The drive of a plating head sits in a round PP cover above an acid bath of up to 70 °C. Its open end needs a closure that keeps mist out and comes off by hand, so that motor and brush can be reached.

Take the cover's rim as datum. The cover is 160 mm outside. Its mouth is a plain 150 mm bore for the first 3 mm, where a 146.5 x 2 mm O-ring has to seal. An M150 x 2 thread follows, down to 12 mm. The motor, 57 mm square, stands in the middle with its top 4 mm below the rim.

The head swings up by 90° for each wafer. The cover then points at a wall, which is 27 mm from the rim. There is no pressure inside, and the closure bears only its own weight and the torque of a hand. We build 24 heads a year.

What shapes this cap is the motor, which ends only 4 mm below the cover's rim. A solid threaded spigot 10 mm long would hit it, so the spigot is a ring, bored to 136 mm right up to the underside of the disc.

The cap is turned from a slice of PP rod. PP resists the mist, and it expands with the cover, so the large thread neither binds nor loosens as they warm.

- **Thread.** M150 x 2, 7 mm long, with a 1.5 mm chamfer to start it.
- **Seal.** Between thread and disc a neck of 147 mm, 3 mm wide, holds the O-ring. It leaves 1.5 mm for the 2 mm cord in the plain mouth, a squeeze of a quarter.
- **Disc.** 160 mm across, flush with the cover, and 10 mm thick. With the head open it stays 17 mm clear of the wall. Its top edge is rounded by 5 mm.
- **Grip.** The disc's edge has eight finger flutes, 3 mm deep, milled through its full thickness with a 16 mm cutter. Without them the cap would miss the need to come off by hand. The squeezed O-ring presses on the mouth with some 870 N, and even greased, at a friction of 0.1, it drags with about 6.5 N m. Two wet gloves that press on a smooth edge with 100 N each, at a friction of 0.2, hold only about 3 N m. In the flutes the fingers push on a flank. With the O-ring greased, 42 N along the edge from each hand, 78 mm from the axis, makes the 6.5 N m. Pressed in with the same 100 N, a glove needs a flank that leans by 12° for that, and the flutes' lean by up to 50°. The flutes leave 2 mm of the disc on the cover's rim, and don't touch the seal.

CAD program (FreeCAD, mm):

```python
"""Cover cap."""

import FreeCAD as App
import Part
from FreeCAD import Vector

SMALL_GROOVE = 1.5
COVER_R = 80
CAP_T = 10
CAP_THREAD = 150
CAP_NECK_L = 3
CAP_SPIGOT_L = 10
CAP_BORE = 136
CAP_FLUTES = 8
CAP_FLUTE_D = 16
CAP_FLUTE_DEPTH = 3


def boss(d, z0, z1):
    """A cylinder from z0 to z1 along the z axis."""
    return Part.makeCylinder(d / 2, z1 - z0, Vector(0, 0, z0))


def edges_at(shape, z):
    """The edges centred at height z."""
    return [e for e in shape.Edges if abs(e.CenterOfMass.z - z) < 1e-4]


thread = boss(CAP_THREAD, -CAP_SPIGOT_L, -CAP_NECK_L)
thread = thread.makeChamfer(1.5, edges_at(thread, -CAP_SPIGOT_L))
neck = boss(CAP_THREAD - 2 * SMALL_GROOVE, -CAP_NECK_L, 0)  # the thread's relief takes the O-ring
cover = boss(2 * COVER_R, 0, CAP_T)

cap = thread.multiFuse([neck, cover]).removeSplitter()
cap = cap.cut(boss(CAP_BORE, -CAP_SPIGOT_L, 0))
cap = cap.makeFillet(5, edges_at(cap, CAP_T))
for k in range(CAP_FLUTES):  # finger flutes, for wet gloves
    flute = boss(CAP_FLUTE_D, 0, CAP_T)
    flute.translate(Vector(COVER_R + CAP_FLUTE_D / 2 - CAP_FLUTE_DEPTH, 0, 0))
    flute.rotate(Vector(0, 0, 0), Vector(0, 0, 1), 360 * (k + 0.5) / CAP_FLUTES)
    cap = cap.cut(flute)

result = cap
Part.show(result)
```
